In a hobby servo's gear train, this small gear takes torque from a wheel on its own axis and drives the next wheel beside it. Heights are from the fixed thrust face under it.

- It turns freely on a ground 2 mm steel pin.
- The wheel that drives it is brass, 1 mm thick, between 0.15 and 1.15 mm, and must turn with it.
- It drives a 49-tooth wheel, module 0.3, 20°, profile shift -0.45, 9.0 mm away, between 1.5 and 2.7 mm. The ratio is 49:11.
- Another gear turns on the same pin from 3.05 mm up.
- Torque 56 mN m at stall, both ways; about 3,500 rpm at most.
- Greased for life. 100,000 a year.

At stall the teeth push with 56 mN m / 1.65 mm = 34 N, on a gear only 4.2 mm across. Case-hardened steel gives them a hard face and a tough core.

Eleven teeth are shifted by +0.45, which avoids undercut and keeps the root circle at 2.82 mm. With a 2.02 mm bore, 0.4 mm of wall is left. The bore is too small for the maker's grinder, so it is reamed before a thin case is given.

The lower 1.1 mm of the teeth is turned down to 3.7 mm. This toothed spigot presses into a matching hole in the brass wheel, so the teeth themselves carry the torque. The step above it is the stop for the wheel. The spigot reaches 0.1 mm through, so hard steel, not the wheel, rubs on the thrust face.

A length of 2.95 mm leaves 0.05 mm of play at each end.

The part in CadQuery (millimetres):

```python
"""Lower pinion. z = 0 is its lower end, 0.05 above the thrust face, which is the top of the deck bush."""

import math
import cadquery as cq

UPPER_SEAM = 23
REBATE = 1  # depth of the case's rebates, in which the deck lies
CHAMFER = 0.2  # usual lead-in
DECK_TOP = UPPER_SEAM + REBATE
MESH_2 = 0.3, 11, 49, 0.45, -0.45
PRESSURE_ANGLE = 20
BACKLASH = 0.02  # off each tooth of the pinions and the output gear
CENTRE_PIN_D = 2
PIN_PLAY = 0.02  # in a pinion's bore; too small to grind, it is reamed to size before its thin case is given
END_PLAY = 0.05  # under each gear
WHEEL_GAP = 0.35  # between a wheel and what turns under it
PROUD = 0.1  # a pinion stands out of its wheel, and the deck bush out of the deck, by this; they take the thrust
LOWER_SPIGOT_D, LOWER_FACE = 3.7, 1
REAR_FACE = 1.2
LOWER_Z = DECK_TOP + PROUD + END_PLAY
REAR_WHEEL_Z = LOWER_Z + PROUD + LOWER_FACE + WHEEL_GAP
UPPER_Z = REAR_WHEEL_Z + REAR_FACE + WHEEL_GAP
LOWER_PINION_L = UPPER_Z - END_PLAY - LOWER_Z


def polar(radius, degrees):
    return radius * math.cos(math.radians(degrees)), radius * math.sin(math.radians(degrees))


def tip_d(module, teeth, shift):
    return module * (teeth + 2 + 2 * shift)


def root_d(module, teeth, shift):
    return module * (teeth - 2.5 + 2 * shift)


def pinion_of(mesh):
    return mesh[0], mesh[1], mesh[3]


def gear_outline(module, teeth, shift, tip=None, tight=0, backlash=BACKLASH):
    """Involute teeth, the first on +x. tip: their diameter, if they are topped; tight comes off all diameters and off each tooth."""
    alpha = math.radians(PRESSURE_ANGLE)
    base_r = module * teeth / 2 * math.cos(alpha)
    tip_r = ((tip or tip_d(module, teeth, shift)) - tight) / 2
    root_r = (root_d(module, teeth, shift) - tight) / 2
    foot_r = max(base_r, root_r + 0.4 * module)
    at_base = (math.pi / 2 + 2 * shift * math.tan(alpha) - (backlash + tight) / module) / teeth + math.tan(alpha) - alpha

    def half_tooth(r):
        roll = math.acos(min(1, base_r / r))
        return math.degrees(at_base - math.tan(roll) + roll)

    radii = [foot_r + (tip_r - foot_r) * f for f in (0, 0.15, 0.4, 0.7, 1)]
    pitch = 360 / teeth
    half_gap = pitch / 2 - half_tooth(foot_r)
    root_fillet = (-1, 1), (-0.85, 0.4), (-0.55, 0.08), (0, 0), (0.55, 0.08), (0.85, 0.4), (1, 1)  # shares of the gap and of the foot's height
    outline = cq.Workplane("XY").moveTo(*polar(foot_r, -half_tooth(foot_r)))
    for middle in (k * pitch for k in range(teeth)):
        outline = (
            outline
            .spline([polar(r, middle - half_tooth(r)) for r in radii[1:]], includeCurrent=True)
            .threePointArc(polar(tip_r, middle), polar(tip_r, middle + half_tooth(tip_r)))
            .spline([polar(r, middle + half_tooth(r)) for r in radii[-2::-1]], includeCurrent=True)
            .spline([polar(root_r + up * (foot_r - root_r), middle + pitch / 2 + across * half_gap)
                     for across, up in root_fillet[1:]], includeCurrent=True)
        )
    return outline.close()


mesh = MESH_2
pin_d = CENTRE_PIN_D
length = LOWER_PINION_L
spigot_d = LOWER_SPIGOT_D
spigot_l = LOWER_FACE + PROUD
way = -1

end = length if way > 0 else 0
around_spigot = (
    cq.Workplane("XZ")
    .polyline([(spigot_d / 2 - CHAMFER, end), (spigot_d / 2, end - way * CHAMFER), (spigot_d / 2, end - way * spigot_l),
               (spigot_d, end - way * spigot_l), (spigot_d, end)])
    .close()
    .revolve(360, (0, 0), (0, 1))
)
bore = cq.Workplane("XY").circle((pin_d + PIN_PLAY) / 2).extrude(length)

result = gear_outline(*pinion_of(mesh)).extrude(length).cut(around_spigot).cut(bore)
```
